- A raised star badge for the roof of a surveillance drone, 70 to 100 mm long, standing above everything else on the craft.
- When the craft is turned over for service, its 35 N rests on this badge, often on rough ground.
- It sits on a plastic roof, 1.5 mm thick. The roof's middle, round the craft's axis, is a flat hexagon 48 mm across flats; the panels round that are sunk by 0.6 mm. Two M2.5 × 10 screws pass through badge and roof into standoffs, 17.5 mm either side of the centreline and 4.8 mm ahead of the craft's axis. Their heads are 4.5 mm across and are driven from above.
- It stays outdoors, and every gram shortens the flight.
- 60 a year.

Resting a drone on gravel would chew up a printed badge, so this one is milled from 6061 aluminium and left bare. It is 13.5 mm high and about 87 mm long.

The screws fall in the notches between the star's points. There I add lugs only 2.5 mm thick. The heads sit low on them, with nearly 3 mm to the star's walls, and the craft's weight lands on the star and not on the screws. A 10 mm screw still has about 6 mm left for its standoff.

Inside corners have a 2.3 mm radius, so a 4 mm cutter can follow the whole outline from above. The blank is then turned over for a pocket of 32 × 11 mm, 11 mm deep. It saves about 10 g and leaves a 2.5 mm top. The badge still weighs some 52 g, which is the price of solid metal up there.

CAD program (build123d, mm):

```python
"""Star."""

from functools import cache
from build123d import *

M25_CLEAR = 2.7
STAR_H, STAR_LUG_H, STAR_LUG, STAR_SCREW = 13.5, 2.5, (21, -8.5), (17.5, -4.8)
STAR_HALF = [(5.3, -17), (15.4, -43), (19.6, -42.5), (9.3, -15.5), (17, -12.5), (17, -10.3), (9, -6.5), (14, 0.5), (22.5, 0.5), (22, 8), (16, 15.5), (8.8, 19.5), (19.8, 43), (15.8, 44.5), (5, 22)]
STAR_INSIDE_R, STAR_OUTSIDE_R, STAR_POCKET = 2.3, 1, (32, 11, 11)
CUT = Mode.SUBTRACT
SIDES = (1, -1)


def about_y(half):
    """A closed outline from its half on the +x side."""
    return half + [(-x, y) for x, y in half[::-1]]


def outline(points, plane=Plane.XY, radius=0):
    """A polygon on a plane, its corners rounded."""
    turn = sum(a[0] * b[1] - a[1] * b[0] for a, b in zip(points, points[1:] + points[:1]))
    with BuildSketch(plane) as sketch:
        Polygon(*(points if turn > 0 else points[::-1]), align=None)
        if radius:
            fillet(sketch.vertices(), radius)
    return sketch.sketch


def discs(d, points, plane):
    with BuildSketch(plane) as sketch:
        with Locations(*points):
            Circle(d / 2)
    return sketch.sketch


def pins(d, points, start, end, plane=Plane.XY, mode=Mode.ADD):
    """Round bosses square to a plane, between two distances from it."""
    extrude(discs(d, points, plane.offset(start)), amount=end - start, mode=mode)


def holes(d, points, start, end, plane=Plane.XY):
    pins(d, points, start, end, plane, CUT)


def round_corners(sketch, inside, outside):
    """Rounds the inside and the outside corners of a flat outline."""
    face = sketch.face()
    sharp = []
    for corner in face.outer_wire().vertices():
        a, b = ((e.position_at(0.02) if (e @ 0 - Vector(corner)).length < 1e-4 else e.position_at(0.98)) - Vector(corner)
                for e in face.edges() if any((Vector(v) - Vector(corner)).length < 1e-4 for v in e.vertices()))
        between = a.normalized() + b.normalized()
        if between.length > 0.1:
            sharp.append((Vector(corner), outside if face.is_inside(Vector(corner) + between.normalized() * 0.05) else inside))
    for radius in (inside, outside):
        spots = [at for at, r in sharp if r == radius]
        if spots and radius:
            face = face.fillet_2d(radius, [v for v in face.vertices() if any((Vector(v) - at).length < 1e-4 for at in spots)])
    return face


HOOD_SCREWS = [(side * STAR_SCREW[0], STAR_SCREW[1]) for side in SIDES]


def star_outline(lugs=False):
    """The star from above; at its foot a lug fills the notch on each side."""
    half = STAR_HALF[:5] + [STAR_LUG] + STAR_HALF[8:] if lugs else STAR_HALF
    return round_corners(outline(about_y(half)), STAR_INSIDE_R, STAR_OUTSIDE_R)


def star_pocket():
    """Lightening pocket underneath"""
    with BuildSketch() as sketch:
        with Locations((0, 2.5)):
            SlotOverall(*STAR_POCKET[:2], rotation=90)
    return sketch.sketch


@cache
def make_star():
    with BuildPart() as star:
        extrude(star_outline(), amount=STAR_H, dir=(0, 0, 1))
        extrude(star_outline(lugs=True), amount=STAR_LUG_H, dir=(0, 0, 1))
        extrude(star_pocket(), amount=STAR_POCKET[2], mode=CUT)
        holes(M25_CLEAR, HOOD_SCREWS, 0, STAR_H)
    return star.part


result = make_star()
```
